- Foot of the display stand for a humanoid robot. It lies on the floor and keeps robot and stand upright.
- Datum: the robot's middle, x to its left, y backward.
- A steel box post, 120 (x) by 60 (y) with 15 mm corners, stands on the top face, centred at x 0, y 125.
- The robot's soles rest on the top face at x 57 to 169 on both sides, y −152 to 80.
- Load: the post may carry the whole robot, 71 kg, whose weight acts at about y 0.
- Robot and stand together weigh about 100 kg, with the centre of mass about 650 mm up and at most 20 mm behind y 0. They must not tip when leaned 10° in any direction.
- The stand goes through doors 800 mm wide.
- Indoors, among visitors' feet.
- 50 a year.

A 10° lean moves the weight 650 × tan 10° = 115 mm, so the back edge must lie at y 135 or beyond. The post decides it instead: it ends at y 155, and I leave 15 mm for the weld. With the edge at y 170 the stand tips at about 13°.

The plate is 600 mm wide, which clears the door. It runs forward to y −330, well past the toes, for the times when the robot reaches out.

I use 10 mm mild steel. It welds to the post, and its 23 kg keep the centre of mass low. If the post carries everything, the moment at its foot is 697 N × 0.125 m = 87 N m. Spread over only the post's 120 mm width, that gives 44 MPa.

The outline is laser-cut, with 100 mm corner radii so that no sharp corner meets an ankle. There are no holes. Square from the laser, the top edge would be sharp, 10 mm above the floor, where it can cut a bare toe. So it is ground to a 2 mm radius all round before welding, and the lower edge deburred; the powder also holds better on a rounded edge. Behind the post the radius leaves 13 mm of flat for the weld. It is powder coated after welding.

The model, in CadQuery:

```python
"""Stand plate."""

import cadquery as cq

FLOOR_Z = 10  # top of the stand's plate
STAND_HALF, STAND_Y, STAND_CORNER = 300, (-330, 170), 100
STAND_EDGE = 2  # radius ground on the top edge before welding, for bare toes

plate = (
    cq.Workplane("XY", origin=(0, sum(STAND_Y) / 2, 0))
    .rect(2 * STAND_HALF, STAND_Y[1] - STAND_Y[0])
    .extrude(FLOOR_Z)
    .edges("|Z")
    .fillet(STAND_CORNER)
    .faces(">Z")
    .edges()
    .fillet(STAND_EDGE)
)

result = plate
```
